Keeps a spinning, bell-shaped rotor from touching live end turns. Heights are from the stator's front end plate, on which the cover stands.
- End turns: radius 13.2 to 29, 13.5 mm high, outer edge rounded 4 mm.
- Bell's inside: radius 33.9 at height 0 and 33.2 at 13.8, where a 3.4 mm round begins the roof; the roof rises to 20.1 at radius 16.5. Stay 1 mm clear.
- Middle collar: 26.4 mm across at its foot, 1° draft, 16.8 mm high. A 22 mm bearing is pressed into it after the cover is on.
- Latches: four fingers, evenly spaced, 4 mm wide, outside radius 30.8; barbs at height 9 stand out 0.55 mm.
- 230 V windings, up to 130 °C; condensate is possible.
- Yearly need: 50,000.

A snap-on cup in PA6-GF30 V0 suits this job: it insulates, resists flame and flexes enough to latch. Walls are an even 1.2 mm with 2° of draft.

The room between wire and bell sets the roof. It is 17 mm high inside near the middle and falls by 4.8 mm from radius 18 to the rim. That leaves about 0.6 mm over the end turns and 1 mm under the bell. A flat roof at full height would hit the bell.

The hole is 23.2 mm, so the 22 mm bearing passes. Round it a lip hangs down outside the collar and overlaps it by 2.3 mm, which closes the straight path from the rotor to the wires.

Four windows, 5 mm wide, catch the barbs with 0.2 mm of play. They run up and out through the roof's edge, so a plain two-plate mould forms them without slides.

The model, in CadQuery:

```python
"""Front cover."""

from math import radians, tan
import cadquery as cq

SOCKET_D = 26.4
FINGERS = 4
FINGER_TURN = 45
FINGER_R = 30.8
BARB = 0.55
BARB_AT = 9
COVER_R, COVER_H, COVER_WALL, COVER_DRAFT, COVER_ROUND, COVER_HOLE, COVER_LAP, COVER_LIP_W = 31.3, 17, 1.2, 2, 1.2, 23.2, 2.5, 0.9
COVER_KNEE, COVER_DROP, LATCH_WINDOW, LATCH_PLAY = 18, 4.8, (2.6, 5), 0.2  # the front cover's roof drops from that radius, as the bell does
DRAFT = 2


def lean(height, angle=DRAFT):
    """How far a drafted wall moves over that height."""
    return height * tan(radians(angle))


def revolved(profile, rounds=()):
    """A profile turned about z; rounds: (corner, radius)."""
    section = cq.Sketch().polygon([*profile, profile[0]])
    for corner, radius in rounds:
        section = section.vertices(cq.selectors.NearestToPointSelector((*corner, 0))).fillet(radius).reset()
    return cq.Workplane("XZ").placeSketch(section).revolve(360, (0, 0, 0), (0, 1, 0))


def cover_shape(drop, wall=0.0):
    """A winding cover's inside, or with a wall its outside; its roof drops that far toward the rim."""
    rim, top = COVER_H + wall - drop, COVER_H + wall
    corner = (COVER_R + wall - lean(rim, COVER_DRAFT), rim - wall * drop / (COVER_R - COVER_KNEE))
    return revolved([(0, 0), (COVER_R + wall, 0), corner, (COVER_KNEE + wall / 2, top), (0, top)], [(corner, COVER_ROUND + wall)])


drop = COVER_DROP

r, tip, grow = SOCKET_D / 2, COVER_H - COVER_LAP, lean(COVER_LAP)
lip = revolved([(r, tip), (r + COVER_LIP_W, tip), (r + COVER_LIP_W + grow, COVER_H), (r - grow, COVER_H)])
cover = (
    cover_shape(drop, COVER_WALL)
    .cut(cover_shape(drop))
    .union(lip)
    .faces(">Z")
    .workplane(origin=(0, 0, 0))
    .hole(COVER_HOLE)
)

window_l, window_w = LATCH_WINDOW
spread = 2 * lean(COVER_H)
window = (
    cq.Workplane("XY", origin=(FINGER_R + BARB, 0, BARB_AT - LATCH_PLAY))
    .rect(window_l, window_w)
    .workplane(offset=COVER_H)
    .rect(window_l + spread, window_w + spread)
    .loft()
)
for i in range(FINGERS):
    cover = cover.cut(window.rotate((0, 0, 0), (0, 0, 1), FINGER_TURN + i * 360 / FINGERS))

result = cover
```
